In the end fitting of a 24 mm towing tether, the strength fibres are spread in a thin layer round this part and potted with resin inside a conical socket, so that a pull locks them tighter. The socket's cone narrows from 44 to 25 mm in diameter over a length of 64 mm, and the tether's 12 mm core has to pass through the middle without being squeezed. Snatches reach 20 kN, the fitting lives in sea water beside stainless steel 316, and one part is needed a year.

The fibres must be gripped evenly along their length, so the outside has the same taper as the socket: 19 mm of diameter in 64 mm. The thick end is 43.8 mm, and the layer of fibres then sets the wedge a few millimetres back from full depth. I stop at 56 mm of length, where the taper would be down to 27.2 mm, so the tip doesn't reach the throat where the fibres gather.

The 16 mm bore leaves 2 mm all round the core. Without friction, 20 kN on the cone's projected 894 mm² presses with 22 MPa. At the cone's thin end, where the tip's radius begins and the wall is 6.0 mm, that makes about 67 MPa at the bore, so the core stays free.

Stainless 316 matches the socket and makes no galvanic couple with it. The piece is a plain cone with a hole, turned in one clamping so that bore and taper share an axis.

The loaded fibres bend over the outer edge of the thin end as they spread from the 24 mm tether to 27.9 mm, where the taper begins, and on a sharp edge a snatch can cut them. So that edge has a radius of 3 mm. It runs in to a diameter of 22 mm, where it meets the end face without a corner. Both edges of the bore are broken by 0.5 mm so that they don't nick the core.

The model, in FreeCAD:

```python
"""Wedge."""

import FreeCAD as App
import Part
from FreeCAD import Vector

SOCKET_CONE = (44, 34, 98)
TETHER_BORE = 25
WEDGE_L = 56
WEDGE_BORE = 16
TIP_R = 3  # the loaded fibres bend over the thin end's outer edge
BORE_BREAK = 0.5  # on both edges of the bore, for the core


def turned(points):
    """A solid of revolution about Z from (diameter, z) points."""
    profile = [Vector(d / 2, 0, z) for d, z in points]
    face = Part.Face(Part.makePolygon(profile + profile[:1]))
    return face.revolve(Vector(0, 0, 0), Vector(0, 0, 1), 360)


def wedge_d(z):
    """The wedge's diameter so far from its thick end."""
    # 0.2 smaller than the socket's cone, with the same taper.
    # The tether's strength fibres, spread round the wedge, set it 3 back from full depth, toward the cone's wide end
    mouth, start, end = SOCKET_CONE
    return mouth - 0.2 - (mouth - TETHER_BORE) * z / (end - start)


points = [(WEDGE_BORE + 2 * BORE_BREAK, 0), (wedge_d(0), 0), (wedge_d(WEDGE_L), WEDGE_L),
          (WEDGE_BORE + 2 * BORE_BREAK, WEDGE_L), (WEDGE_BORE, WEDGE_L - BORE_BREAK), (WEDGE_BORE, BORE_BREAK)]

piece = turned(points)
end_edges = [e for e in piece.Edges if abs(e.CenterOfMass.z - WEDGE_L) < 0.01]
piece = piece.makeFillet(TIP_R, [max(end_edges, key=lambda e: e.Length)])

result = piece
Part.show(result)
```
